This piece joins a travelling ball nut to the table above it and takes 3.1 kN either way when the drive stalls; 100 a year. Measured from the screw's axis and the nut's flange face, the nut's body is 28 mm in diameter and reaches 30 mm forward, its 48 mm flange, cut to 40 mm across flats at top and bottom (the table is relieved 1 mm over it), is 10 mm thick with M5 holes on a 38 mm circle (four at 45 degrees, two level with the axis), and the table's underside is 20 mm up, with M6 screws at x ±25, 10 mm forward, and 6 mm dowels at x ±17, 19 mm forward. Guide blocks leave x ±32 free, the floor is 25 mm down, and two 15 mm buffers at x ±8.5, 16 mm down, strike the front face 30 mm forward.

The nut must sit square and at the right height, or the screw is bent at every stroke. So the flange face, the 28 H7 bore and the top are cut in one set-up from 6061.

The body is 62 mm wide, 1 mm clear of the blocks on each side, and 30 mm long, flush with the nut's nose. Two heels, 6 mm wide, run 9 mm back beside the flange. They make the top 39 mm long and put the M6 screws near its middle, so it resists tipping both ways.

The dowels carry the thrust; they sit 6 mm deep and stand 4 mm proud. With about 2.9 mm of that bearing in the table, 3,100 / (2 x 6 x 2.9) gives 89 MPa, or twice that if one bears alone.

At its sides the underside is 19 mm below the axis. In the middle a keel, 34 mm wide at its foot, goes down to 23 mm to meet the buffers and stays 2 mm off the floor.

The part in build123d (millimetres):

```python
"""Nut bracket.

The origin is on the screw's axis at the nut's flange face; Z runs forward and Y up.
Names that end in _Y count to the rear from the front of the stage's base, those in _Z up from its underside.
"""

import math
from build123d import *

PITCH = {2: 0.4, 3: 0.5, 4: 0.7, 5: 0.8, 6: 1.0}
RUN_ON = 3  # pitches of drilled hole under a blind thread
EDGE, SMALL_EDGE = 0.5, 0.3  # edge breaks and lead-ins
FLOOR = 12
RIB_TOP = 33
DOWEL_D = 4
REAM_STOCK, DOWEL_RUN_ON = 0.1, 1  # the drilled hole is so much narrower and deeper than the reamed one
BLOCK_H = 24
CENTRE_H = 25
AXIS_Z = FLOOR + CENTRE_H
NUT_D = 28
NUT_L = 40
FLANGE_T = 10
FLANGE_PCD = 38
FLANGE_HOLES = [(FLANGE_PCD / 2 * math.cos(math.radians(a)), FLANGE_PCD / 2 * math.sin(math.radians(a))) for a in (45, 135, 225, 315, 0, 180)]
BRACKET_W, BRACKET_T, BRACKET_DROP, BRACKET_CORNER = 62, NUT_L - FLANGE_T, 19, 1  # 1 clear of the blocks on each side, flush with the nut's nose
KEEL_W, KEEL_ROOT_W, KEEL_DROP, KEEL_R = 34, 44, 23, 10  # deeper in the middle, where it meets the front buffers
HEEL_W, HEEL_L = 6, 9  # a heel on each side of the flange lengthens the face under the plate
BRACKET_BORE = NUT_D  # H7 pilot of the nut, its centre within 0.02 of its height under the top
BRACKET_SCREW_X = 25
BRACKET_Y = 180
BRACKET_THREAD = 14
THRUST_DOWEL_X, THRUST_DOWEL_Y = 17, 171  # two dowels take the thrust into the plate
THRUST_DOWEL_D = 6
THRUST_DOWEL_IN = 6
FLANGE_Y, FLANGE_THREAD = 190, 12
PLATE_Y = 171
PLATE_Z = RIB_TOP + BLOCK_H
BRACKET_SCREWS = [(x, BRACKET_Y - PLATE_Y) for x in (-BRACKET_SCREW_X, BRACKET_SCREW_X)]
PLATE_DOWELS = [(x, THRUST_DOWEL_Y - PLATE_Y) for x in (-THRUST_DOWEL_X, THRUST_DOWEL_X)]
DOWN = (Align.CENTER, Align.CENTER, Align.MAX)


def both_sides(half):
    """A symmetric outline, anticlockwise, from its right half."""
    return [*half, *((-x, *rest) for x, *rest in reversed(half))]


BRACKET_OUTLINE = both_sides([
    (KEEL_W / 2, -KEEL_DROP), (KEEL_ROOT_W / 2, -BRACKET_DROP, KEEL_R), (BRACKET_W / 2 - BRACKET_CORNER, -BRACKET_DROP),
    (BRACKET_W / 2, BRACKET_CORNER - BRACKET_DROP), (BRACKET_W / 2, PLATE_Z - AXIS_Z)])


def drilled(d, depth, lead_in=0):
    Cylinder(d / 2, depth, align=DOWN, mode=Mode.SUBTRACT)
    if lead_in:
        Cone(d / 2, d / 2 + lead_in, lead_in, align=DOWN, mode=Mode.SUBTRACT)


def tapped(m, depth):
    drilled(m - PITCH[m], depth + RUN_ON * PITCH[m])
    drilled(m, depth)


def dowel_hole(depth, d=DOWEL_D):
    drilled(d - REAM_STOCK, depth + DOWEL_RUN_ON)
    drilled(d, depth, EDGE)


def end_edges(part, axis=Axis.Z):
    """The edges of a part's two end faces."""
    faces = part.faces().sort_by(axis)
    return faces[0].edges() + faces[-1].edges()


top = PLATE_Z - AXIS_Z
with BuildPart() as bracket:
    with BuildSketch(Plane.XY.offset(-HEEL_L)) as outline:
        Polygon(*[p[:2] for p in BRACKET_OUTLINE], align=None)
        fillet(outline.vertices().group_by(Axis.Y)[1].sort_by(Axis.X)[1:3], KEEL_R)
    extrude(amount=HEEL_L + BRACKET_T)
    chamfer(end_edges(bracket), EDGE)
    with BuildSketch():
        Rectangle(BRACKET_W, 2 * KEEL_DROP)
        with GridLocations(BRACKET_W - HEEL_W, 0, 2, 1):
            Rectangle(HEEL_W, top, align=(Align.CENTER, Align.MIN), mode=Mode.SUBTRACT)
    extrude(amount=HEEL_L, dir=(0, 0, -1), mode=Mode.SUBTRACT)
    with Locations(Rotation(180, 0, 0)):
        drilled(BRACKET_BORE, BRACKET_T, EDGE)
        with Locations(FLANGE_HOLES):
            tapped(5, FLANGE_THREAD)
    chamfer(bracket.faces().sort_by(Axis.Z)[-1].inner_wires().edges(), SMALL_EDGE)
    with Locations([Location((x, top, FLANGE_Y - BRACKET_Y), (-90, 0, 0)) for x, _ in BRACKET_SCREWS]):
        tapped(6, BRACKET_THREAD)
    with Locations([Location((x, top, FLANGE_Y - THRUST_DOWEL_Y), (-90, 0, 0)) for x, _ in PLATE_DOWELS]):
        dowel_hole(THRUST_DOWEL_IN, THRUST_DOWEL_D)

result = bracket.part
```
